- Needed: 200,000 a year, four for each radio-controlled trial truck of up to 1.6 kg.
- It gives the truck its grip on carpet, boards, gravel and dry earth, at up to 0.5 m/s.
- Rolling diameter is 85 mm, which the truck's gearing and clearance rely on.
- Datum: the rim's axis and mid-plane. The rim is one rigid ABS piece. Its bed is 52 mm in diameter and 30 mm wide, between two flanges 58 mm in diameter and 1.5 mm thick.
- The user fits and removes it by hand, without tools or glue.
- Outboard, it may reach 27 mm from the mid-plane.
- Worst load is 7.9 N on one wheel, with 0.33 N m of drive if the ground grips fully. The wheel can lean 30° to the ground, since each axle rolls 15° either way on the frame.

With under 8 N on it, a solid tyre would hardly yield to a stone. I make it hollow and open toward the rim, with a 2 mm wall and no air pressure, in a soft TPE. The wall thins to 1.35 mm at the shoulders, between the blocks, and to 1.4 mm at the flanges' edges.

The two beads, each 2 mm thick, stand against the flanges at the ends of the 30 mm bed. They measure 50.4 mm against the rim's 52, so they sit about 3% stretched and drive by friction. Whether that holds 0.33 N m is to be tested. Going on over the flange stretches them 15%, which hands can manage.

The tyre is 35 mm wide. Its crown has a 25 mm radius across the tread, so at 30° of lean it still stands on tread, 12.5 mm off the middle.

Four rows of 22 blocks stand 1.6 mm high, neighbouring rows half a pitch apart, so with the wheel upright some block is always biting. Four mould segments draw outward from the tread. The soft tyre is then stripped off its core, which stretches the beads by about half.

The model, in build123d:

```python
"""Tyre."""

from functools import cache
from math import sqrt
from build123d import *

TYRE_R, TYRE_W, TYRE_WALL, CROWN_R, TREAD_H, TREAD_BLOCKS = 42.5, 35, 2, 25, 1.6, 22
TREAD_ROWS = [(-16.4, -7.2), (-7, -0.2), (0.2, 7), (7.2, 16.4)]
RIM_R = 26
FLANGE_R = 29
RIM_W = 33
RIM_WALL = 1.5
BEAD_STRETCH = 0.8  # the tyre's beads are so much smaller than the rim, and drive by friction
SIDES = (-1, 1)


def crown(across, depth=0.0):
    """The radius of the tyre so far from its middle, and so far under the tread's face."""
    return TYRE_R - CROWN_R + sqrt((CROWN_R - depth) ** 2 - across ** 2)


@cache
def carcass(depth):
    side, bead = TYRE_W / 2 - depth, RIM_W / 2 - RIM_WALL - depth
    shoulder, seat = side - 2.5, RIM_R - BEAD_STRETCH - depth
    with BuildSketch(Plane.XZ) as section:
        with BuildLine():
            ThreePointArc((crown(shoulder, TREAD_H + depth), -shoulder), (crown(0, TREAD_H + depth), 0), (crown(shoulder, TREAD_H + depth), shoulder))
            for way in SIDES:
                ThreePointArc((crown(shoulder, TREAD_H + depth), way * shoulder), (FLANGE_R + 3.4 - depth / 4, way * side), (FLANGE_R + 0.1 + depth / 2, way * (bead + 0.5)))
                Polyline((FLANGE_R + 0.1 + depth / 2, way * (bead + 0.5)), (FLANGE_R + 0.1, way * bead), (seat, way * bead))
            Line((seat, -bead), (seat, bead))
        make_face()
    return section.sketch


@cache
def tread_block(start, end):
    """Its sides lean in, most the one toward the tyre's middle."""
    near, far = sorted((start, end), key=abs)
    way = 1 if far > 0 else -1
    top = (near + way * 0.3 + near * 0.1, (near + far) / 2, far - way * 0.25)
    with BuildPart() as block:
        with BuildSketch(Plane.XZ):
            with BuildLine():
                ThreePointArc(*[(crown(z), z) for z in top])
                Polyline((crown(top[2]), top[2]), *[(crown(z, TREAD_H + 1), z) for z in (far, near)], (crown(top[0]), top[0]))
            make_face()
        revolve(revolution_arc=0.62 * 360 / TREAD_BLOCKS)
    return block.part


with BuildPart() as tyre:
    revolve(carcass(0))
    add([Rot(0, 0, 360 / TREAD_BLOCKS * (k + n % 2 / 2)) * tread_block(*span) for n, span in enumerate(TREAD_ROWS) for k in range(TREAD_BLOCKS)])
    revolve(carcass(TYRE_WALL), mode=Mode.SUBTRACT)

result = tyre.part
```
